Three motor leads run along each arm of a quadcopter, right below a spinning propeller of 64 mm radius. Cover them, so that neither a bent blade nor a branch can reach them.

Measured inwards from the motor's axis, a sleeve round the leads ends at 19.3 mm and the body's side cover begins near 75 mm on the front arms and near 85 mm on the rear ones. Please protect the leads between the two. The leads are 1.8 mm thick each and lie side by side at 1.9 mm pitch on the arm's flat top. The arm is 9.5 mm wide at its narrowest and has slots up to 5 mm wide along its middle. Stay within 11 mm of width and 6 mm of height.

No screws can go into the arm here, and the part must come off when a pilot changes the arm. All four arms use the same part: 8,000 a year.

A hard, tough cover is wanted here, since a soft one could be pressed onto the leads. I chose polycarbonate, injection moulded, as a plain channel 51 mm long.

Three leads at 1.9 mm pitch take 5.6 mm. The channel is 7.0 mm wide and 3.3 mm high inside, so they lie flat with 0.7 mm to spare on each side. The roof is 1.3 mm thick, but only 1.05 mm under the four shallow pockets in its top, and the whole guard is 9.6 mm wide and 4.6 mm high. Bevelled upper edges let a branch slide off.

Adhesive tape under the two side walls holds it, and peels off for an arm change. The walls are 1.3 mm wide at the foot and start 3.5 mm from the middle, so they stand 1 mm outside the arm's slots. The bond area is small, at most 2 × 1.3 × 51 = 133 mm², so the grip needs a test. Both ends are open and alike, and the sides lean slightly to leave the mould.

The guard alone can't protect the whole run: one long enough for the rear arms would run 10 mm into the body on the front ones. It is taped on against the sleeve, since a start at 21 mm would leave 1.7 mm of the leads bare there, and it ends at 70.3 mm, still 6.3 mm beyond the propeller. From there to the cover a branch could reach the leads, for 4.7 mm on the front arms and 14.7 mm on the rear ones. So from 5 mm inside the guard to the cover, the leads are wrapped flat in two layers of 0.3 mm cloth harness tape. This makes them 6.8 mm wide and 3.0 mm high, which just fits: the channel is 6.9 mm wide at half their height. The wrap goes round the leads only, not the arm, so it doesn't hinder an arm change. It is soft, and keeps a branch off the leads but not its pressure; no blade comes that far.

The model, in build123d:

```python
"""Wire guard. The origin is at its outer end on the arm's top, against the leads' sleeve and 19.3 mm from the motor's axis; x points toward the motor."""

from math import acos, sin, tan
from build123d import *

GUARD_L = 51
GUARD_W = 9.6
GUARD_H = 4.6
GUARD_WALL = 1.3
GUARD_BEVEL = 1.2
GUARD_SEAM = (1.4, 0.2)
DOWN = (Align.CENTER, Align.CENTER, Align.MAX)


def outline(points, radius=0, plane=Plane.XY):
    """A polygon with round corners; a third number in a point is that corner's own radius."""
    corners = []
    if sum(p[0] * q[1] - p[1] * q[0] for p, q in zip(points, points[1:] + points[:1])) < 0:
        points = points[::-1]
    for before, here, after in zip(points[-1:] + points[:-1], points, points[1:] + points[:1]):
        p, r = Vector(*here[:2]), here[2] if len(here) > 2 else radius
        a, b = (Vector(*before[:2]) - p).normalized(), (Vector(*after[:2]) - p).normalized()
        if a.dot(b) < -0.99999:
            continue
        half = acos(a.dot(b)) / 2
        corners.append((p + a * (r / tan(half)), p + (a + b).normalized() * (r / sin(half) - r), p + b * (r / tan(half))) if r else (p,))
    edges = []
    for corner, following in zip(corners, corners[1:] + corners[:1]):
        if len(corner) == 3:
            edges.append(Edge.make_three_point_arc(*corner))
        if (following[0] - corner[-1]).length > 1e-6:
            edges.append(Edge.make_line(corner[-1], following[0]))
    return plane * Face(Wire(edges))


def channel(width, height, bevel):
    return outline([(-width / 2, 0), (width / 2, 0), (width / 2 - 0.1, height - bevel), (width / 2 - bevel, height), (bevel - width / 2, height), (0.1 - width / 2, height - bevel)], 0, Plane.YZ)
with BuildPart() as guard:
    extrude(channel(GUARD_W - 2 * GUARD_SEAM[1], GUARD_H, GUARD_BEVEL), -GUARD_L)
    Box(GUARD_L, GUARD_W, GUARD_SEAM[0], align=(Align.MAX, Align.CENTER, Align.MIN))
    extrude(channel(GUARD_W - 2 * GUARD_WALL, GUARD_H - GUARD_WALL, GUARD_BEVEL / 2), -GUARD_L, mode=Mode.SUBTRACT)
    with Locations(*[(x, 0, GUARD_H) for x in (-2.5, 2.5 - GUARD_L, 2.5 - GUARD_L / 2, -2.5 - GUARD_L / 2)]):
        Box(1.6, 3.2, 0.25, align=DOWN, mode=Mode.SUBTRACT)
    with Locations((-GUARD_L / 2, 0, GUARD_H)):
        Box(0.6, GUARD_W, 0.2, align=DOWN, mode=Mode.SUBTRACT)

result = guard.part
```
